- Holds the shaft seal at the output end of a servo motor, and comes off to change it. Sizes in mm; z = 0 is the motor's mounting face, positive rearward.
- Bracket: recess 109 across, from z = −3 to a floor at z = 8, then a 72 bore, true to the shaft and 2.5 deep, to the bearing's outer ring at z = 10.5. Nothing may stand out beyond z = −3.
- Seal: 62 outside, 7 wide, flush with z = −3.
- Four M6 cap screws on a 90 circle at 45°, heads 10 across and 6 high on 11 × 1 sealing washers. They also clamp the bearing behind.
- Two M4 heads, 7 across, stand 4 forward of the recess floor, on an 88 circle at 0° and 180°.
- Shaft circlip: 49.5 over its lugs, turning at z = 8.75 to 10.5.
- Gear oil and coolant jets from the front must stay out.
- Yearly need: 6,000.

Apart from the screw holes and pockets, everything here is concentric, so the cover is turned from 6061-T6 tube and then drilled.

A 71.92 spigot centres it in the 72 bore. The outside is only 107.2, 0.9 clear of the recess all round, so the two do not fight. The spigot is 2 long and bored to 54, which clears the circlip's lugs by 2.2.

The seal bore is 62 and 7.5 deep, with a shoulder behind. Counterbores of 15 × 8 sink the M6 heads and their washers, 7 high together, and leave 3 of metal under them, or 1.8 where the O-ring groove passes behind.

An O-ring groove, 99 inside and 1.2 deep for 1.5 cord, seals the recess floor with 20% squeeze. It runs outside the screw holes, which is why those need sealing washers. Two blind pockets, 7.5 × 4.5, go over the M4 heads, so the cover fits only where its screw holes line up.

The model, in FreeCAD:

```python
"""Seal cover."""

import math
import FreeCAD as App
import Part
from FreeCAD import Vector

PILOT_H = 3
EDGE_BREAK = 0.3  # on cut edges that a hand meets
SLIP = 0.08  # play of a spigot
CLEAR = {3: 3.4, 4: 4.5, 6: 6.6, 8: 9}
CORD_DEPTH = 1.2
CORD_WIDTH = 2.1
COVER_D = 107.2
RECESS_Z = 8
WEB_BORE = 72
COVER_PCD = 90
COVER_CBORE = (15, 8)
COVER_RING = 99  # bore of its O-ring
SEAL = (40, 62, 7)  # its open, sprung side faces out, so that oil and water from outside close the lip
SEAL_DEPTH = 7.5
CLIP_ROOM = 54
KEEPER_PCD = 88  # two M4 hold and clock the ring that clamps the bearing, while the seal cover is off
KEEPER_POCKET = (7.5, 4.5)  # in the seal cover, which their heads clock


def polar(radius, degrees):
    return radius * math.cos(math.radians(degrees)), radius * math.sin(math.radians(degrees))


def section(*points):
    """A half section (radius, z), to be revolved about z. A negative third number chamfers that corner."""
    corners = [Vector(p[0], 0, p[1]) for p in points]
    outline = []
    for k, (here, point) in enumerate(zip(corners, points)):
        if len(point) == 2:
            outline.append(here)
            continue
        for there in (corners[k - 1], corners[(k + 1) % len(corners)]):
            outline.append(here + (there - here).normalize() * -point[2])
    return Part.Face(Part.makePolygon(outline + outline[:1]))


def bore(d, depth, x, y, z):
    """A flat-bottomed hole, down from (x, y, z)."""
    return Part.makeCylinder(d / 2, depth, Vector(x, y, z - depth))


def ring(inside, outside, length, z):
    base = Vector(0, 0, z)
    return Part.makeCylinder(outside / 2, length, base).cut(Part.makeCylinder(inside / 2, length, base))


COVER_SCREWS = [polar(COVER_PCD / 2, 45 + 90 * k) for k in range(4)]
KEEPER_SCREWS = [polar(KEEPER_PCD / 2, 180 * k) for k in range(2)]
COVER_OUTSIDE = [((WEB_BORE - SLIP) / 2, RECESS_Z + 2, -0.4), ((WEB_BORE - SLIP) / 2, RECESS_Z), (COVER_D / 2, RECESS_Z, -0.5), (COVER_D / 2, -PILOT_H, -0.3)]
COVER_INSIDE = [(SEAL[1] / 2, -PILOT_H, -0.4), (SEAL[1] / 2, SEAL_DEPTH - PILOT_H), (CLIP_ROOM / 2, SEAL_DEPTH - PILOT_H, -0.3), (CLIP_ROOM / 2, RECESS_Z + 2)]

cover = section(*COVER_OUTSIDE, *COVER_INSIDE).revolve(Vector(0, 0, 0), Vector(0, 0, 1), 360)
for x, y in COVER_SCREWS:
    front = Vector(x, y, -PILOT_H)
    sink = COVER_CBORE[0] / 2 + EDGE_BREAK
    cover = cover.cut(Part.makeCylinder(CLEAR[6] / 2, PILOT_H + RECESS_Z + 2, front))
    cover = cover.cut(Part.makeCylinder(COVER_CBORE[0] / 2, COVER_CBORE[1], front))
    cover = cover.cut(Part.makeCone(sink, 0, sink, front))
for x, y in KEEPER_SCREWS:
    cover = cover.cut(bore(*KEEPER_POCKET, x, y, RECESS_Z))
cover = cover.cut(ring(COVER_RING, COVER_RING + 2 * CORD_WIDTH, CORD_DEPTH, RECESS_Z - CORD_DEPTH))

result = cover.removeSplitter()
Part.show(result)
```
